- This is the working surface of a rotary table on which car parts are scanned.
- Parts measure up to 1.3 × 0.7 m and change often. Fixtures must be moved without new machining.
- Support posts stand on feet with two M8 screws 100 mm apart. Reference targets with M8 studs, 12 mm long, stand beside the part.
- Load: 1,000 kg on four posts, about 2.5 kN each, anywhere on the surface.
- Below is a welded steel frame. From its centre, the long rails lie at y = ±350 mm, the end rails at x = ±590 and the cross rails at x = ±230. All are 50.8 mm wide.
- M6 threads in the long rails at x = ±150 and ±450 mm.
- No screw head may stand above the surface.
- Workshop air, 10 to 40 °C. Yearly need: 40.

A flat plate with a regular grid suits parts that aren't known yet. I rout it from 15.88 mm 6061-T6 plate, 1,500 × 800 mm. That leaves 100 mm beyond the longest part at each end for targets. It weighs about 51 kg; steel would weigh nearly three times as much.

The grid has 15 × 8 M8 threads at 100 mm, to match the post feet. They go right through, so chips fall out wherever no rail lies below, and a 12 mm stud stays inside the plate.

The plate sags most under a post midway between the cross rails, over a 409 mm gap. Taken as a strip as wide as the gap, the plate sees 2,450 × 409/4 = 250 N m, about 15 MPa, and sags about 0.4 mm. Stiffness sets the thickness, not strength.

Eight M6 screws hold the plate down. They fall between grid holes, and their heads sit in 6.5 mm counterbores. The corners are rounded to 25 mm.

CAD program (CadQuery, mm):

```python
"""Table top."""

import cadquery as cq

TABLE_L, TABLE_W, TABLE_T, TABLE_CORNER, GRID = 1500, 800, 15.88, 25, 100
FRAME_Y = 350
GRID_D = 8
SCREW_D, SCREW_HEAD, SCREW_SINK = 6.6, 11, 6.5

RAIL_SPOTS = [(x, 0) for x in (-450, -150, 150, 450)]
TOP_SCREWS = [(x, side * FRAME_Y) for x, _ in RAIL_SPOTS for side in (-1, 1)]
GRID_SPOTS = [(GRID * (i - 7), GRID * (j - 3.5)) for j in range(8) for i in range(15)]

top = (
    cq.Workplane("XY")
    .rect(TABLE_L, TABLE_W)
    .extrude(-TABLE_T)
    .edges("|Z")
    .fillet(TABLE_CORNER)
)

# Fixture grid
top = (
    top.faces(">Z")
    .workplane(origin=(0, 0, 0))
    .pushPoints(GRID_SPOTS)
    .circle(GRID_D / 2)
    .cutThruAll()
)

# Frame screws
top = (
    top.faces(">Z")
    .workplane(origin=(0, 0, 0))
    .pushPoints(TOP_SCREWS)
    .cboreHole(SCREW_D, SCREW_HEAD, SCREW_SINK)
)

result = top
```
